We need a door for the battery bay in the rear wall of a cleaning robot, 100 a year. Heights are from the floor, widths from the centre line. The opening reaches 92 mm to each side and from 123 up to 199 mm high, in a flat wall that is 112 mm wide to each side. M4 threads sit in the wall at ±102, height 165. At ±102, height 133, two button screws that hold the wall stand out, with heads 7.6 mm across and 2.2 high. A cover's top lies at 121 and sockets start at 209. Two foam pads on the door's inner face keep a 3.5 kg pack on its plug, and a hard stop adds about 10 N. The cleaner opens the door without tools, indoors, and the bay wants at least 350 mm² of vents.

The load is small and the wall is flat, so a flat plate is enough. I cut it by laser from 2 mm aluminium 5052 and paint it; there is nothing to bend and no tool to buy. It measures 222 × 78 mm with 5 mm corners, from height 123 to 201. That laps the opening by 19 mm at each side, where the screws are, and by 2 mm at the top, and stays 2 mm above the cover below.

Two 4.5 mm holes at height 165 take knurled M4 thumb screws. Two 9 mm holes at height 132.3 slip over the wall screws' heads, with 0.7 mm to spare at each side and 1.4 mm below. The heads carry the door's weight while the cleaner presses it to the wall and starts the thumb screws, and they keep its foot from shifting sideways. The holes lie 0.7 mm lower than the wall screws, so that the door rests with its upper holes level with their threads. At height 133 they would let it rest 0.7 mm low, and the thumb screws, which have only 0.25 mm of play in their holes, would miss their threads by 0.45 mm unless the cleaner lifted the door.

Nine upright slots, 4 mm wide and 13 long at a pitch of 16, give about 437 mm² of vent. They lie near the top edge, clear of the pads.

The part in CadQuery (millimetres):

```python
"""Battery door."""

import cadquery as cq

SIDES = (-1, 1)
CLEAR = {3: 3.4, 4: 4.5, 5: 5.5, 8: 9}  # clearance holes, ISO 273
REAR_Y = 195
REAR_T = 2
DOOR_X, WALL_SCREW_Z, THUMB_SCREW_Z = 102, 133, 165
BASE_Z = (37, 40)
POST_L = 80
SHELF_Z = (BASE_Z[1] + POST_L, BASE_Z[1] + POST_L + 2)
DECK_Z = (SHELF_Z[1] + POST_L, SHELF_Z[1] + POST_L + 3)
HOOD_Z = 121
HANG_HOLE, HANG_DROP = 9, 0.7  # the drop is half of what the hole has over the wall screw's head of 7.6

DOOR_SCREWS, WALL_SCREWS = ([(side * DOOR_X, z) for side in SIDES] for z in (THUMB_SCREW_Z, WALL_SCREW_Z))


def front_view():
    """A workplane on the door's front face: u is x, v is z, the normal is -y."""
    return cq.Workplane("XZ", origin=(0, REAR_Y, 0))


bottom, top = HOOD_Z + 2, DECK_Z[0] - 1

door = (
    front_view()
    .center(0, (bottom + top) / 2)
    .rect(2 * (DOOR_X + 9), top - bottom)
    .extrude(-REAR_T)
    .edges("|Y")
    .fillet(5)
)
door = door.cut(front_view().pushPoints(DOOR_SCREWS).circle(CLEAR[4] / 2).extrude(-REAR_T))

# it hangs on these screws' heads, with the thumb screws level with their threads
door = door.cut(
    front_view()
    .pushPoints([(x, z - HANG_DROP) for x, z in WALL_SCREWS])
    .circle(HANG_HOLE / 2)
    .extrude(-REAR_T)
)

slots = (
    front_view()
    .pushPoints([(k * 16, (183 + 192) / 2) for k in range(-4, 5)])
    .slot2D(192 - 183 + 4, 4, 90)
    .extrude(3, both=True)
)
door = door.cut(slots)

result = door
```
